In the weight balancer of a robot arm, two rods pull this part down against two nests of compression springs, inside a rectangular tube.

- Tube: 172 × 92 mm inside. This part must not touch it. A plastic shoe 15 mm thick on top does the guiding, held by two M6 screws on the short centre line, 30 mm either side of the middle.
- Rods: 34.9 mm in diameter, 43 mm either side of the middle on the long centre line. They come from below and end at this part, each with an M16 thread in its end.
- Springs: round each rod stands an outer spring, 80 mm outside, and an inner one, 54 mm outside. Both push up from below and must stay centred, clear of each other and of the rods.
- Load: up to 7.5 kN in all, half at each rod, over a stroke of 223 mm, many times an hour.

A single 25 mm plate of S355 spans both rods. Its outline, 169 × 89 mm with 20 mm corners, clears the tube by 1.5 mm all round and leaves contact to the shoe. It is laser-cut, then pocketed on the mill.

Each rod's place has three stepped pockets from below: 81 mm across to 5 mm depth for the outer spring, 55 mm to 9 mm for the inner one, and 35.1 mm to 11 mm for the rod's end. So every part centres itself on one axis. The big pockets leave a 5 mm web between them and only 1 mm at the ends, enough for a rim that just locates.

Above each rod 14 mm of steel remains, with a 17.5 mm hole for an M16 screw. Half the load on the screw head's ring is 3,750 N / 212 mm² = 18 MPa. Two M6 threads on top hold the shoe.

The part in build123d (millimetres):

```python
"""Piston."""

import math
from dataclasses import dataclass
from build123d import *

STOCK = 3  # left on the machined faces of castings
LEAD_IN = 0.5
ROUGH_BREAK = 1.5
RAMP, RAMP_ANGLE = 2, 30  # the lead-in for an O-ring; ISO 3601 has 20 degrees
PITCH = {3: 0.5, 4: 0.7, 5: 0.8, 6: 1, 8: 1.25, 10: 1.5, 12: 1.75, 16: 2, 20: 2.5, 24: 3}
CLEAR = {3: 3.4, 4: 4.5, 5: 5.8, 6: 6.6, 8: 9, 10: 11, 12: 13.5, 16: 17.5, 20: 22, 24: 26}


def facing(way, x=0, y=0, z=0):
    """The plane through a point that looks along one of the piece's axes."""
    normal = [(way[1] == axis) * int(way[0] + "1") for axis in "XYZ"]
    return Plane((x, y, z), x_dir=(0, 1, 0) if way[1] == "X" else (1, 0, 0), z_dir=normal)


def pair(spacing):
    return [(-spacing / 2, 0), (spacing / 2, 0)]


@dataclass(frozen=True)
class Holes:
    """Drilled, tapped or reamed holes into a face; sink is a counterbore (d, depth), above the metal that stands over the face."""

    on: Plane
    spots: list
    d: float
    depth: float
    kind: str = "drill"
    sink: tuple = None
    above: float = 0
    fine: float = None

    @property
    def pitch(self):
        return self.fine or PITCH[self.d]

    @property
    def drilled(self):
        """Diameter and depth of the drill."""
        if self.kind == "tap":
            return round(self.d - self.pitch + 0.01, 1), self.depth + 3 * self.pitch
        return self.d - (0.5 if self.d > 13 else 0.2) * (self.kind == "ream"), self.depth

    def places(self, lift=0):
        return [self.on.location * Pos(x, y, lift) for x, y in self.spots]

    def profile(self):
        (d, depth), top = self.drilled, self.above + 0.5
        mouth = [(self.sink[0] / 2, top), (self.sink[0] / 2, -self.sink[1]), (self.d / 2, -self.sink[1])] if self.sink else [(self.d / 2, top)]
        floor = dict.fromkeys([(self.d / 2, -self.depth), (d / 2, -self.depth), (d / 2, -depth)])
        return [(0, top), *mouth, *floor, (0, -depth - 0.3 * d)]


@dataclass(frozen=True)
class Seat:
    """A round milled face or pocket. inner is the cored hole, or the spigot that stays; fit is "bore" or "spigot"; an O-ring enters a sealed bore."""

    on: Plane
    d: float
    depth: float = 0
    inner: float = 0
    fit: str = ""
    above: float = STOCK
    spots: tuple = ((0, 0),)
    sealed: bool = False
    places = Holes.places

    @property
    def lead(self):
        """Width and length of the lead-in."""
        return (RAMP * math.tan(math.radians(RAMP_ANGLE)), RAMP) if self.sealed else (LEAD_IN, LEAD_IN)

    def profile(self):
        r, keep, top = self.d / 2, self.inner / 2, self.above + 0.5
        if self.fit == "spigot":
            return [(keep - LEAD_IN, top), (r, top), (r, -self.depth), (keep, -self.depth), (keep, -LEAD_IN), (keep - LEAD_IN, 0)]
        mouth = [(r + self.lead[0], top), (r + self.lead[0], 0), (r, -self.lead[1])] if self.fit else [(r, top)]
        return [(0, top), *mouth, (r, -self.depth), (0, -self.depth)]


@dataclass(frozen=True)
class Rim:
    """The chamfer on a face's round edge: round its outside, or inside at the mouths of holes; it sweeps from the plane's x axis."""

    on: Plane
    d: float
    size: float = ROUGH_BREAK
    inside: bool = False
    spots: tuple = ((0, 0),)
    sweep: float = 360
    places = Holes.places

    def profile(self):
        r, way = self.d / 2, -1 if self.inside else 1
        return [(r - way * (self.size + 0.5), 0.5), (r + way * 2, 0.5), (r + way * 2, -self.size - 2)]


def outline(points, on=Plane.XY):
    """A sketch through corners (x, y) or rounded corners (x, y, radius)."""
    with BuildSketch(on) as sketch:
        Polygon(*[p[:2] for p in points], align=None)
        for x, y, radius in (p for p in points if len(p) > 2):
            fillet(sketch.vertices().sort_by_distance((x, y, 0))[0], radius)
    return sketch.sketch


def oblong(x0, x1, y0, y1, radius=0):
    return [(x, y, radius)[: 3 if radius else 2] for x, y in ((x0, y0), (x1, y0), (x1, y1), (x0, y1))]


def slab(points, z0, z1, on=Plane.XY, mode=Mode.ADD, shape=outline):
    """Extrudes an outline between two heights over a plane."""
    extrude(shape(points, on.offset(z0)), z1 - z0, dir=on.z_dir, mode=mode)


def revolved(profile, on=Plane.XY, mode=Mode.ADD, sweep=360):
    """Revolves a profile (radius, height) about a plane's normal."""
    revolve(outline(profile, Plane(on.origin, x_dir=on.x_dir, z_dir=-on.y_dir)), Axis(on.origin, on.z_dir), sweep, mode=mode)


def machine(*cuts):
    """Cuts seats and hole patterns into the piece in hand."""
    for cut in cuts:
        with BuildPart(mode=Mode.PRIVATE) as tool:
            revolved(cut.profile(), sweep=cut.sweep if isinstance(cut, Rim) else 360)
        with Locations(*cut.places()):
            add(tool.part, mode=Mode.SUBTRACT)


BOX_TUBE = (180, 100, 4, 10)
RODS = pair(86)
PISTON = 25
OUTER_NEST, INNER_NEST, ROD_NEST = 5, 9, 11  # pockets in the piston centre springs and rods
SHOE_PLAY = 0.3
SPRINGS = {"outer": (80, 9, 28, 730), "inner": (54, 6, 43, 744)}
ROD_BUSH = (35, 39, 20)
PISTON_OUTLINE, SHOE_OUTLINE = (oblong(*(side * (size / 2 - BOX_TUBE[2] - gap) for size in BOX_TUBE[:2] for side in (-1, 1)), 20) for gap in (1.5, SHOE_PLAY))
PISTON_HOLES = Holes(facing("+Z", z=PISTON), RODS, CLEAR[16], PISTON + 1)
SHOE_HOLES = Holes(PISTON_HOLES.on, [(0, -30), (0, 30)], 6, 15, "tap")
PISTON_NESTS = [Seat(facing("-Z", z=top), d, floor - top, above=0, spots=RODS)
                for d, top, floor in ((SPRINGS["outer"][0] + 1, 0, OUTER_NEST), (SPRINGS["inner"][0] + 1, OUTER_NEST, INNER_NEST), (ROD_BUSH[0] + 0.1, INNER_NEST, ROD_NEST))]

with BuildPart() as part:
    slab(PISTON_OUTLINE, 0, PISTON)
    machine(*PISTON_NESTS, PISTON_HOLES, SHOE_HOLES)

result = part.part
```
